Clamped in a robot's bracket, this part guides the sliding stem of a small gripper and keeps it from turning by more than 3°. The datum is the face on which the buffer spring bears from below; the spring is 8 mm outside, 7 mm inside, and needs centring. With the slide out, the stem is a hexagon 5 mm across flats up to 3.5 mm above the datum, then 6.4 mm round up to 15 mm, where a 7.5 mm washer on it must land. It slides up 10 mm, until a 6.8 mm collar, now 12.5 mm below the datum, has to be stopped. The stem must stay captive when its top fitting and washer are off. The bracket is 2 to 6 mm thick with a 10.5 mm hole, and takes an M10 x 1 thread and nut. Goods load the stem with 2 N sideways, 55 mm below the datum. 3,000 a year.

Brass hexagon bar, 15 mm across flats, gives the flange its spanner faces, and everything else is turned, except the hexagonal bore, which is broached before nickel plating.

That bore is 5.1 mm across flats, which lets the stem turn 2° either way. It is only about 5 mm long and opens into a 6.5 mm counterbore, 12 mm deep, so the broach has a short cut and a clear exit. A 5.2 mm pilot hole takes most of the metal first. The counterbore's floor catches the stem's round end when the fitting is off.

Hexagon and counterbore together guide over about 17 mm. A longer hexagon would not admit the round end.

Below the flange a pilot, 6.8 mm across and 2.5 mm long, centres the spring and stops the collar after 10 mm. The thread ends in a relief 8.6 mm across and 1.6 mm wide, for the tool's run-out. There the wall that carries the nut's pull is 1.05 mm thick.

The part in CadQuery (millimetres):

```python
"""Guide sleeve. Origin in the flange's underside, where the spring bears."""

import math
import cadquery as cq

STEM_AF = 5
MOUNT_THREAD = 10
SLEEVE_LENGTH = 15
PILOT_D = 6.8  # pilot and stop collar centre the spring
PILOT_HEIGHT = 2.5
HEX_AF = 15
HEX_CORNER_D = 16.6
HEX_BEVEL = 30
FLANGE_HEIGHT = 3
RELIEF_D = 8.6
RELIEF_WIDTH = 1.6  # the threading tool's run-out before the flange
GUIDE_PLAY = 0.1
GUIDE_BORE = 6.5  # guides the stem's round end
GUIDE_BORE_DEPTH = 12  # its floor keeps the stem captive while a fitting is changed
GUIDE_DRILL_D = 5.2  # the broach's pilot hole
GUIDE_MOUTH_D = 6  # leads the broach in
DEBURR = 0.1
EDGE = 0.2
DRILL_POINT = 118
COUNTERSINK = 90
MOUNT_CHAMFER = (MOUNT_THREAD - RELIEF_D) / 2
GUIDE_AF = STEM_AF + GUIDE_PLAY


def hex_bevel(across_flats, corner_d):
    """Radius of a hexagon's round end face, and the height of the bevel from there to its corners."""
    face_r = across_flats / 2 - EDGE
    return face_r, (corner_d / 2 - face_r) * math.tan(math.radians(HEX_BEVEL))


def hex_outline(across_flats, corner_d, height):
    """Turned outline (r, z) of a hexagon that is bevelled on both sides, from z = 0 up."""
    face_r, bevel = hex_bevel(across_flats, corner_d)
    return [(face_r, 0), (corner_d / 2, bevel), (corner_d / 2, height - bevel), (face_r, height)]


def drill_point(d):
    return d / 2 / math.tan(math.radians(DRILL_POINT / 2))


def drilled_hole(d, depth):
    """A blind hole from z = 0 down, which ends in the drill's point."""
    return (
        cq.Workplane("XZ")
        .polyline([(0, 0), (0, -depth - drill_point(d)), (d / 2, -depth), (d / 2, 0)])
        .close()
        .revolve(360, (0, 0), (0, 1))
    )


thread_r, relief_r, thread_z = MOUNT_THREAD / 2, RELIEF_D / 2, FLANGE_HEIGHT + RELIEF_WIDTH
counterbore = drilled_hole(GUIDE_BORE, GUIDE_BORE_DEPTH)
hexagon = (
    cq.Workplane("XY")
    .polygon(6, HEX_AF / math.cos(math.pi / 6))
    .polygon(6, GUIDE_AF / math.cos(math.pi / 6))
    .extrude(SLEEVE_LENGTH, both=True)
)
sleeve = (
    cq.Workplane("XZ")
    .polyline([
        (0, -PILOT_HEIGHT), (PILOT_D / 2 - DEBURR, -PILOT_HEIGHT),
        (PILOT_D / 2, -PILOT_HEIGHT + DEBURR), (PILOT_D / 2, 0),
        *hex_outline(HEX_AF, HEX_CORNER_D, FLANGE_HEIGHT),
        (relief_r, FLANGE_HEIGHT), (relief_r, thread_z - MOUNT_CHAMFER), (thread_r, thread_z),
        (thread_r, SLEEVE_LENGTH - MOUNT_CHAMFER), (thread_r - MOUNT_CHAMFER, SLEEVE_LENGTH),
        (0, SLEEVE_LENGTH),
    ])
    .close()
    .revolve(360, (0, 0), (0, 1))
    .intersect(hexagon)
    .faces("<Z").workplane(origin=(0, 0, -PILOT_HEIGHT))
    .cskHole(GUIDE_DRILL_D, GUIDE_MOUTH_D, COUNTERSINK)
    .cut(counterbore.translate((0, 0, SLEEVE_LENGTH)))
    .faces(">Z").edges(cq.selectors.RadiusNthSelector(0)).chamfer(DEBURR)
)

result = sleeve
```
